This is the top of a steel rack case for batteries. Datum: x from the centreline, y forward from the rear face, z up from the underside.

- Top face at z 130, between side panels whose inner faces are at x ±214.8.
- It runs from the rear face to the front frame at y 615. Other pieces' flanges line the side panels up to y 28 and from y 580.
- 3.3 mm fixing holes wait in the side panels at y 168, 295 and 466, z 115.5; in the rear panel's flange at x -66, 22 and 200, y 9; in the divider's flange at x -9.5, y 182 and 440. Both flanges' upper faces are at z 128.8.
- The side panels also have 3.3 mm holes for tower fittings at y 161 and 369, z 109, whose screws need room behind them.
- The rear panel has a notch, open upward, at x 124. It is 19 wide up to z 123 and 34 wide above. A cable's strain relief sits in it, its neck's top at z 123, and must not lift out.
- Nothing may stand above the top face.
- Indoors, 0 to 40 °C; 4,000 a year.

The flange heights leave 1.2 mm for the sheet, so I use 1.2 mm DC01, turret punched, folded and powder coated.

Side flanges 20 mm deep take the side rivets, whose holes sit 5.5 mm from the flange edge. They run from y 30 to 578, which leaves 2 mm to the neighbouring flanges, and reliefs of 2 mm free the ends of each bend. A straight lower edge at z 110 would cover the top 0.65 mm of the holes for tower fittings, and a screw there would strike it. So that edge has a notch 6 mm wide and 2.5 mm deep at y 161 and 369 on both sides, which ends 1.85 mm above the holes. Holes on top are countersunk, so the rivets finish flush.

At the cable notch a tab 33 mm wide folds down in the plane of the rear panel. It ends at z 123.2, 0.2 mm above the strain relief's neck, so the cable is shut in as the cover goes on and needs no clamp of its own. The front edge also has three shallow slits, 50 mm wide.

CAD program (CadQuery, mm):

```python
"""Cover."""

import cadquery as cq

WIDTH = 432
HEIGHT = 130
T = 1.2
MID = HEIGHT / 2
INNER = WIDTH / 2 - T  # inside face of a side panel
FLAT = INNER - 2 * T  # where the bend of a side flange begins
SEAM, FLANGE, TAB = 615, 20, 17  # front edge, depth of the side flanges, length of the cable tab's upper leg
SEAM_SLITS, SEAM_SLIT = (-153, 0, 153), 50  # in the cover's front edge
PAN_FLANGE_Y = (30, 578)
RIVET_HOLE = 3.3
RIVET_HEAD = 5.8
RIVET_Z = (14.5, 115.5)
PAN_RIVET_Y = (168, 295, 466)
TOWER_Y, TOWER_NOTCH = (161, 369), (6, 2.5)  # room for the tower fittings' screws: width, depth
EDGE_RIVET = 9
TOP_RIVET_X, DIVIDER_RIVET_X, DIVIDER_RIVET_Y = (-66, 22, 200), -9.5, (182, 440)
CABLE_AT = (124, 113.5)
BOOT_NECK = 19
CABLE_NOTCH = 34  # it drops in from above, and a tab of the cover shuts it in

COVER_RIVETS = [(x, EDGE_RIVET) for x in TOP_RIVET_X] + [(DIVIDER_RIVET_X, y) for y in DIVIDER_RIVET_Y]


def block(x, y, z):
    """A box between the given limits."""
    return (
        cq.Workplane("XY")
        .box(x[1] - x[0], y[1] - y[0], z[1] - z[0], centered=False)
        .translate((x[0], y[0], z[0]))
    )


# sheet with two flanges that stand inside the side panels
cover = (
    block((-INNER, INNER), PAN_FLANGE_Y, (HEIGHT - FLANGE, HEIGHT))
    .edges("|Y and >Z")
    .fillet(2 * T)
    .cut(
        block((T - INNER, INNER - T), PAN_FLANGE_Y, (HEIGHT - FLANGE, HEIGHT - T))
        .edges("|Y and >Z")
        .fillet(T)
    )
    .union(block((T - FLAT, FLAT - T), (0, SEAM), (HEIGHT - T, HEIGHT)))
)
for ends in ((0, PAN_FLANGE_Y[0] - 2), (PAN_FLANGE_Y[1] + 2, SEAM)):  # reliefs of 2 beside the flanges
    cover = cover.union(block((-INNER, INNER), ends, (HEIGHT - T, HEIGHT)))

# cable notch and the tab folded down into it
x, z = CABLE_AT
notch = (x - CABLE_NOTCH / 2 - 1.5, x + CABLE_NOTCH / 2 + 1.5)
tab_x = (x - CABLE_NOTCH / 2 + 0.5, x + CABLE_NOTCH / 2 - 0.5)
tab_tip = z + BOOT_NECK / 2 + 0.2
tab = (
    block(tab_x, (0, TAB), (tab_tip, HEIGHT))
    .edges("|X and >Z and <Y")
    .fillet(2 * T)
    .cut(
        block(tab_x, (T, TAB), (tab_tip, HEIGHT - T))
        .edges("|X and >Z and <Y")
        .fillet(T)
    )
)
cover = cover.cut(block(notch, (0, 3 * T), (MID, HEIGHT))).union(tab)

# slits in the front edge
cover = cover.cut(
    cq.Workplane("XY", origin=(0, SEAM, HEIGHT))
    .pushPoints([(u, 0) for u in SEAM_SLITS])
    .box(SEAM_SLIT, 2 * T, 2 * T)
)

# notches in the lower edge of both side flanges, behind the holes for tower fittings
for y in TOWER_Y:
    cover = cover.cut(
        block(
            (-WIDTH / 2, WIDTH / 2),
            (y - TOWER_NOTCH[0] / 2, y + TOWER_NOTCH[0] / 2),
            (MID, HEIGHT - FLANGE + TOWER_NOTCH[1]),
        )
    )

# rivet holes through both side flanges
cover = cover.cut(
    cq.Workplane("YZ")
    .pushPoints([(y, RIVET_Z[1]) for y in PAN_RIVET_Y])
    .circle(RIVET_HOLE / 2)
    .extrude(WIDTH / 2, both=True)
)

# countersunk rivets in the top
cover = (
    cover.copyWorkplane(cq.Workplane("XY", origin=(0, 0, HEIGHT)))
    .pushPoints(COVER_RIVETS)
    .cskHole(RIVET_HOLE, RIVET_HEAD, 120, depth=2 * T)
)

result = cover
```
